Engine and alternator of a generator set stand on six rubber mounts between two steel frame rails. This part carries one mount on the inner side of a rail.

- Datum: the rail's upright inner face, and the underside of the mount's base.
- The mount's centre is 80 mm from the rail. Its base is 186 mm along the rail and 112 mm across, with two holes for M12 bolts 150 mm apart along the rail.
- The seat is welded to the rail, a folded channel that reaches from 185 mm above the base to 82 mm below it. The rail's edges are rounded to a radius of 20 mm, so its face is flat only from 165 mm above the base to 62 mm below it. Cross members of the skid pass directly under the rail.
- The nuts must be reachable from below.
- The mount is rated for 700 kg, or 6.9 kN. The set is also winched over rough ground, which adds shocks.
- Outdoors, with oil and coolant about.
- 900 a year.

The mount's load hangs 80 mm out from the rail, so the seat is a short cantilever. It is laser cut from 10 mm S235 plate and folded into an upside-down channel, 260 mm long, 150 mm wide and 75 mm high.

- **Legs:** a flat plate would carry the load at 6,900 x 80 / 4,333 mm3 = 127 MPa, which leaves little for shocks. With the two legs it is 6,900 x 80 / 29,500 mm3 = 19 MPa. At the rail only the upper 62 mm of the seat's height is welded, as the last 13 mm of the legs stand off the rail's rounded edge by up to 5 mm. There the stress is 6,900 x 80 / 20,100 mm3 = 27 MPa, which is still low. The legs also spread the twist over 62 mm of the rail's height instead of along one line.
- **Height:** the legs end 7 mm above the skid's cross members.
- **Length:** the bends have an inside radius of 15 mm. Between them 210 mm stays flat, enough for the mount's 186 mm base.
- **Holes:** two of 13.5 mm, 150 mm apart. The channel is open below, so a spanner gets to the nuts.

CAD program (CadQuery, mm):

```python
"""Mount seat.

The origin is at the mount's centre, on the underside of its base.
x runs along the rail, and the rail's inner face is at y = 80.
"""

import cadquery as cq

CLEAR = {4: 4.5, 5: 5.5, 6: 6.6, 8: 9, 10: 11, 12: 13.5, 16: 17.5}
RAIL_IN = 570
MOUNT_Y = 490
MOUNT_HOLES = 150
MOUNT_SEAT_L, MOUNT_SEAT_W, MOUNT_SEAT_H, MOUNT_SEAT_T = 260, 150, 75, 10


def bend_radius(t):
    return t if t < 6 else 1.5 * t if t < 12 else 2 * t


def block(length, height, radius):
    """A block on the seat's feet, with its two long top edges rounded."""
    return (
        cq.Workplane("XY", origin=(0, RAIL_IN - MOUNT_Y - MOUNT_SEAT_W, -MOUNT_SEAT_H))
        .box(length, MOUNT_SEAT_W, height, centered=(True, False, False))
        .edges("|Y and >Z")
        .fillet(radius)
    )


inside = bend_radius(MOUNT_SEAT_T)

seat = block(MOUNT_SEAT_L, MOUNT_SEAT_H, inside + MOUNT_SEAT_T).cut(
    block(MOUNT_SEAT_L - 2 * MOUNT_SEAT_T, MOUNT_SEAT_H - MOUNT_SEAT_T, inside)
)
seat = (
    seat.faces(">Z")
    .workplane(origin=(0, 0, 0))
    .rarray(MOUNT_HOLES, 1, 2, 1)
    .hole(CLEAR[12])
)

result = seat
```
